A 30.5 kg inverter hangs outdoors from a wall bracket by a part at each side. The two also close the air duct behind its case. This is the right-hand one; 50,000 a year.

Depth runs back from the case, height from the heat sink's middle, and width from the sink's side face, in mm.

- Duct: heights -114 to 257.
- Sink: M5 threads at depth 6.5, heights 0, ±90.
- Case: M4 screws 13.5 inboard, heights 149, 224. Choke housings begin 23.5 inboard.
- Bracket: 2 mm steel lip, front at depth 81, top at height 164, 160 long, reaching 12.5 inboard. Its side sheet is 3.5 outboard, its back sheet at depth 101.
- It must go on with at most 50 of lift, even 10 off line.
- Rubber pad, 1.5 thick, before the lip at height 19.
- M4 screws from outside: (depth 71, height -8), (84, -104).
- Load: 150 N, 100 in front of the lip.

One plate can be both duct wall and hanger, so no separate frame is needed. It is blanked from 5052 aluminium, folded and powder coated. The sheet is 3 mm, because only 3.5 mm lies between sink and bracket.

A recess in the rear edge, 210 mm high, takes the 160 mm lip and leaves 50 mm for lifting. The hook above it clears the lip after 24 mm. Its tip is bent 30° inward and ends about 10 mm inboard, so it finds the lip when the unit is held off line.

The unit's lean pulls the hook with 150 × 100/128 = 117 N. Acting 17 mm below the root of the 13 mm neck, that gives 117 × 17/(3 × 13²/6) = 24 MPa of bending, which is low for this alloy.

Beside the chokes, a foot 24 mm wide folds in against the case and stops 2.5 mm short of their housings. Holes of 5.4 mm in foot and plate take pressed-in M4 nuts, since 3 mm of aluminium holds few threads.

CAD program (CadQuery, mm):

```python
"""Right rail. Side of the air duct, and hanger. Its origin is the outer corner of its foot, level with the sink's middle."""

import math

import cadquery as cq

CLEAR = {3: 3.4, 4: 4.5, 5: 5.5, 8: 9}  # clearance holes by thread
BACK_Y = 139
CLINCH = {3: (4.2, 6.3, 1.5), 4: (5.4, 7.9, 2), 5: (6.4, 8.7, 2)}  # shank, body, height
SINK_W = 363
SINK_H = 228
SINK_Z = 413
RAIL_T, RAIL_TOP, RAIL_BOTTOM, DEPTH = 3, 678, SINK_Z - SINK_H / 2, 237
RAIL_X = SINK_W / 2 + RAIL_T
BRACKET_Y = 220
BRACKET_TOP = 577
BRACKET_T = 2
HOOK_Y = BRACKET_Y + BRACKET_T
RECESS_Z = 367
HOOK_THROAT = HOOK_Y + BRACKET_T  # clear of the inside of the lip's bend
HOOK_KNEE, HOOK_TIP, HOOK_ANGLE = BRACKET_TOP - 3, 20, 30  # the tips lean inward, and find the bracket from 11 aside
BRACKET_H = 180
EAR_H = 16
BUFFER_T = 1.5
RAIL_SCREW_Y, RAIL_SCREW_Z = BACK_Y + 6.5, [SINK_Z + 90 * k for k in (-1, 0, 1)]
FOOT_Z, FOOT_W, FOOT_SCREW_X, FOOT_SCREW_Z = 537, 24, 168, (562, 637)
LOCK_AT = (210, BRACKET_TOP - BRACKET_H + EAR_H / 2)
TRAY_SCREW_AT = (223, 309)


def about(points, centre):
    return [(p[0] - centre[0], p[1] - centre[1]) for p in points]


def rail_outline():
    """The rail's side, as (y, z), with the hook's root and the recess for the bracket. The weight draws the hook against the lip's back, and the play lies in front."""
    recess, edge, bend = BRACKET_Y - BUFFER_T, BACK_Y + 0.5, BACK_Y + 2 * RAIL_T
    return [(edge, RAIL_BOTTOM), (DEPTH, RAIL_BOTTOM), (DEPTH, RECESS_Z), (recess, RECESS_Z), (recess, BRACKET_TOP), (HOOK_THROAT, BRACKET_TOP), (HOOK_THROAT, HOOK_KNEE),
            (DEPTH, HOOK_KNEE), (DEPTH, RAIL_TOP), (bend, RAIL_TOP), (bend, FOOT_Z), (bend + 2, FOOT_Z), (bend + 2, FOOT_Z - 5), (edge, FOOT_Z - 5)]


def hook_tip(root):
    """From the end of its bend downward; the chamfer draws it behind the lip."""
    return [(HOOK_THROAT, root), (HOOK_Y, root - 4), (HOOK_Y, root - HOOK_TIP + 6), (HOOK_Y + 4, root - HOOK_TIP), (DEPTH, root - HOOK_TIP), (DEPTH, root)]


origin, knee = (BACK_Y, SINK_Z), (-2 * RAIL_T, 0, HOOK_KNEE - SINK_Z)

side = (
    cq.Workplane("YZ")
    .polyline(about(rail_outline(), origin)).close()
    .pushPoints(about([(RAIL_SCREW_Y, z) for z in RAIL_SCREW_Z], origin))
    .circle(CLEAR[5] / 2)
    .pushPoints(about([TRAY_SCREW_AT, LOCK_AT], origin))
    .circle(CLINCH[4][0] / 2)
    .extrude(-RAIL_T)
)

hook_bend = (
    cq.Workplane("XY", origin=knee)
    .moveTo(RAIL_T, HOOK_THROAT - BACK_Y)
    .rect(RAIL_T, DEPTH - HOOK_THROAT, centered=False)
    .revolve(HOOK_ANGLE, (0, 0), (0, 1))
)

tip = (
    cq.Workplane("YZ", origin=(-RAIL_T, 0, knee[2]))
    .polyline(about(hook_tip(SINK_Z), origin)).close()
    .extrude(RAIL_T)
    .rotate(knee, (knee[0], 1, knee[2]), HOOK_ANGLE)
)

mid = RAIL_T * math.sqrt(0.5)
foot = (
    cq.Workplane("XY", origin=(0, 0, FOOT_Z - SINK_Z))
    .moveTo(-FOOT_W, 0)
    .lineTo(-2 * RAIL_T, 0)
    .threePointArc((-2 * RAIL_T + 2 * mid, 2 * RAIL_T - 2 * mid), (0, 2 * RAIL_T))
    .lineTo(-RAIL_T, 2 * RAIL_T)
    .threePointArc((-2 * RAIL_T + mid, 2 * RAIL_T - mid), (-2 * RAIL_T, RAIL_T))
    .lineTo(-FOOT_W, RAIL_T)
    .close()
    .extrude(RAIL_TOP - FOOT_Z)
)

foot_holes = (
    cq.Workplane("XZ")
    .pushPoints([(FOOT_SCREW_X - RAIL_X, z - SINK_Z) for z in FOOT_SCREW_Z])
    .circle(CLINCH[4][0] / 2)
    .extrude(-RAIL_T)
)

result = side.union(hook_bend).union(tip).union(foot).cut(foot_holes)
```
